A small camera watches the layer being printed from high on a printer chamber's rear wall. Please design its mount.

Take as datum the line on the wall along which the camera looks; it runs downward and, seen from the chamber, 34° to the left.

- Wall: two M4 threaded holes, 16 mm either side of that line.
- Camera: an 18 g module with a 48 x 12 mm flange and two 3.4 mm holes 40 mm apart. Behind the lens its body is 30 mm square.
- The camera's seat centre lies 30 mm back along the line from the holes, and 26.5 mm off the wall.
- It looks 56° away from the wall's normal, down the line.
- In its seat the flange is turned 50° from square to the line, so that the picture stands upright.

The chamber is warm, and the moving heads shake the wall. 400 a year.

Three angles have to be right, but only one needs a bend. The turn on the wall comes from the wall's own holes, and the turn of the picture from where the camera's holes are cut. The 56° tilt is a single bend in 3 mm 5052-H32 sheet. At 400 a year, laser cutting and one bend need no tooling.

The foot is 24 mm long, with two 4.5 mm holes. The leg is 54 mm long, enough for the slanted flange to lie on it fully. Both are 50 mm wide, which covers the wall holes 32 mm apart.

The camera weighs only 18 g, so strength does not set the thickness. The threads do: 3 mm gives M3 six turns, and the camera is screwed on without nuts. The wide, short leg also keeps the picture from trembling.

The part in CadQuery (millimetres):

```python
"""Camera bracket. x runs down the camera's line on the wall, and z off the wall; the bend's outer corner lies at x = 0, and the wall holes at x = 16."""

import math
import cadquery as cq

CLEAR = {2.5: 2.9, 3: 3.4, 4: 4.5, 5: 5.5, 6: 6.6}
CAMERA_TILT = 56
CAMERA_ROLL = 50
CAMERA_SEAT = (
    cq.Workplane("XY")
    .transformed(rotate=(0, CAMERA_TILT, 0))
    .transformed(offset=(-30, 0, 3), rotate=(0, 0, 90 + CAMERA_ROLL))
)
CAMERA_FEET, CAMERA_EARS = [(16, -16), (16, 16)], [(-20, 0), (20, 0)]


def angle(leg, foot, width, t, bend=90):
    """A bent angle with its outer corner on the y axis: the foot runs along +x, and the leg rises toward +z."""
    b = math.radians(bend)
    tip = (-leg * math.cos(b), leg * math.sin(b))
    inner = (t * math.tan(b / 2), t)
    return (
        cq.Workplane("XZ")
        .polyline([
            tip,
            (0, 0),
            (foot, 0),
            (foot, t),
            inner,
            (tip[0] + t * math.sin(b), tip[1] + t * math.cos(b)),
        ])
        .close()
        .extrude(width / 2, both=True)
        .edges(cq.selectors.NearestToPointSelector((0, 0, 0)))
        .fillet(2 * t)
        .edges(cq.selectors.NearestToPointSelector((inner[0], 0, inner[1])))
        .fillet(t)
    )


bracket = angle(54, 24, 50, 3, CAMERA_TILT)
bracket = bracket.cut(cq.Workplane("XY").pushPoints(CAMERA_FEET).circle(CLEAR[4] / 2).extrude(3))
bracket = bracket.cut(CAMERA_SEAT.pushPoints(CAMERA_EARS).circle(3 / 2).extrude(-3))

result = bracket
```
